- Joins an outrigger arm to the two flat ears that hinge it to the machine.
- The ears lie one above the other with 153 mm between them. They are 64 mm wide and end where the arm begins.
- The arm has two upright side plates, each 6 mm thick, with outer faces 62 mm apart. They butt against this part, level with it at the top and reaching past the lower ear at the bottom.
- Load at this place: 8 kN upward and 5.6 kN m of bending, or 34 kN of push at the upper ear.
- A 4 mm sensor lead comes through from inside the arm, 120 mm above the lower ear, and flexes as the arm folds.
- Mud and rain. 120 a year.

The arm's thin sides can't be welded to the upper ear directly, because they stop beneath it. A cross plate between the ears gives all the pieces a common face. It is laser-cut from S355, 62 × 153 mm.

The width matches the sides' outer faces, so each side bears on steel over its full 6 mm. I make it 12 thick. The 34 kN passes from the sides' top corners through its upper edge into the ear, and over 62 × 12 mm² that is 46 MPa of shear in the plate. The weld there has less section: a fillet of 5 mm throat along the back of the edge is 62 × 5 mm², so it sees 110 MPa, and in S355 it bears about 240.

A 14 mm hole on the centre line passes the lead, with room to move as the arm folds. It lies between the two sides, clear of their welds. Left sharp from the laser, its edges would chafe the lead as it flexes, so both are rounded to 1 mm before the plate is welded in.

The part in CadQuery (millimetres):

```python
"""Arm root. z is the height above the floor: the lower ear's top is at 137.5, the upper ear's underside at 290.5."""

import cadquery as cq

HEAVY = 12
ARM_X = -320
ARM_LOW, ARM_HIGH, EAR_R = 137.5, 290.5, 32
LOCK_AT = 32
ARM_SWITCH_AT = (ARM_X + LOCK_AT, 258)
ARM_LEAD_AT = (ARM_X - LOCK_AT, ARM_SWITCH_AT[1])
LEAD_WAY = 14


def make_arm_root():
    return (
        cq.Workplane("YZ")
        .moveTo(0, (ARM_LOW + ARM_HIGH) / 2)
        .rect(2 * (EAR_R - 1), ARM_HIGH - ARM_LOW)
        .moveTo(0, ARM_LEAD_AT[1])
        .circle(LEAD_WAY / 2)
        .extrude(HEAVY / 2, both=True)
        # The lead flexes over both edges of its hole
        .edges("%CIRCLE")
        .fillet(1)
    )


result = make_arm_root()
```
